- One of two level beams on which a slide carries cheese wheels to and fro inside a washing robot. Both hands should be the same part: 20 a year.
- Distances run forward from the face of the wall that holds the beam's rear end.
- Supports from below: a 50 mm square cross tube along the wall, centred at 25 mm, and 50 mm square posts, centred at 770 and 960 mm.
- On top: a profile rail 20 mm wide, from 120 to 1,160 mm, with 17 M5 screws at 60 mm pitch, the first at 160 mm. Rubber stops with M6 studs at 110 and 1,170 mm.
- On the side toward the machine's middle: a basin's rim, held by M6 screws at 480, 860 and 1,110 mm, 25 mm below the rail's seat.
- On the side away from the middle: the slide's energy chain runs 1.5 mm from the right-hand beam, and its bow passes the height of those screws.
- Load: the slide's front block presses down with 1.2 kN; the rear one, 190 mm behind, lifts with 0.6 kN. The front block travels from 345 to 1,125 mm.
- Brine drips on it.

A rail for ball blocks wants a flat, stiff seat with enough metal for threads. I take 50 x 50 x 6 square tube in stainless 304, sawn to 1,182 mm and welded to wall, cross tube and posts. The 6 mm wall takes the M5 and M6 threads directly, without inserts.

The worst places are the long bay behind the first post and the free front end.

- In the 695 mm bay, 1.2 kN at mid-span bends the tube by about 0.13 mm, even if its ends were free to tilt.
- At the front, the block stands 140 mm beyond the last post: 1,200 x 140 / 13,000 = 13 MPa.

The basin's three holes go through both side walls. Either side can then face the middle, and one part serves left and right. The tube runs 12 mm past the front stop's stud.

Left open, the tube would let brine in at its front end and at the three holes that face away from the basin. It lies level and doesn't drain, and 304 pits where brine stands. So a 3 mm plate is welded into the front end, flush and tight all round, 6 mm clear of the front stop's stud. At assembly, an M6 x 8 set screw with sealant shuts each spare hole. It sits flush, as the energy chain would strike a screw's head.

The model, in CadQuery:

```python
"""Bearer, about the middle of its section. y runs forward, with the wall's face at 539.65, and z up."""

import cadquery as cq

T3, T6 = 3.04, 6.35
WALL_Y = 546  # 6.35 in front of the wall's face
WALL_FRONT = WALL_Y - T6
MAST_Y = 1600
COLUMN = 120
MAST_MID = MAST_Y + COLUMN / 2
STOP = (20, 22)
BOARD_Y = MAST_MID + 400
GUIDE_BLOCK = 70
RAIL_PITCH = 60  # of the holes in a size 20 profile rail
TO_TURNER, TO_PLATES, RELEASE = 400, 350, 15
PLATES_Y = BOARD_Y - TO_TURNER - TO_PLATES
PUSH = (-RELEASE, TO_TURNER + TO_PLATES + RELEASE)  # the slide's travel, which goes on by RELEASE at either end
BEARER = 50
BEARER_END = 1722
SLIDE_BLOCKS = (-600, -410)
PUSHER_RAIL_Y = (PLATES_Y + PUSH[0] + SLIDE_BLOCKS[0] - GUIDE_BLOCK / 2, PLATES_Y + PUSH[1] + SLIDE_BLOCKS[1] + GUIDE_BLOCK / 2)
PUSHER_RAIL = PUSHER_RAIL_Y[1] - PUSHER_RAIL_Y[0]
BASIN_SCREW_Y = (1020, 1400, 1650)


def hollow(width, height, wall, length):
    """A rectangular tube, forward from the wall's face."""
    section = cq.Workplane("XZ", origin=(0, WALL_FRONT, 0))
    bore = section.rect(width - 2 * wall, height - 2 * wall).extrude(-length).edges("|Y").fillet(1)
    return section.rect(width, height).extrude(-length).edges("|Y").fillet(wall + 1).cut(bore)


def rail_screws(length):
    count = int(length / RAIL_PITCH + 0.5)
    return [((k - (count - 1) / 2) * RAIL_PITCH, 0) for k in range(count)]


def pusher_stops():
    return PUSHER_RAIL_Y[0] - STOP[0] / 2, PUSHER_RAIL_Y[1] + STOP[0] / 2


# a plate shuts the front end; it is drawn 3 into the walls, as its weld
plate = cq.Workplane("XZ", origin=(0, BEARER_END, 0)).rect(BEARER - 6, BEARER - 6).extrude(T3)

top = cq.Workplane("XY", origin=(0, 0, BEARER / 2))
side = cq.Workplane("YZ", origin=(BEARER / 2, 0, 0))

result = (
    hollow(BEARER, BEARER, 6, BEARER_END - WALL_FRONT)
    .union(plate)
    .copyWorkplane(top)
    .pushPoints([(0, sum(PUSHER_RAIL_Y) / 2 + u) for u, _ in rail_screws(PUSHER_RAIL)])
    .hole(5, 7)
    .copyWorkplane(top)
    .pushPoints([(0, y) for y in pusher_stops()])
    .hole(6, 7)
    .copyWorkplane(side)
    .pushPoints([(y, 0) for y in BASIN_SCREW_Y])
    .hole(6, BEARER)  # through both walls; set screws shut the spare holes
)
```
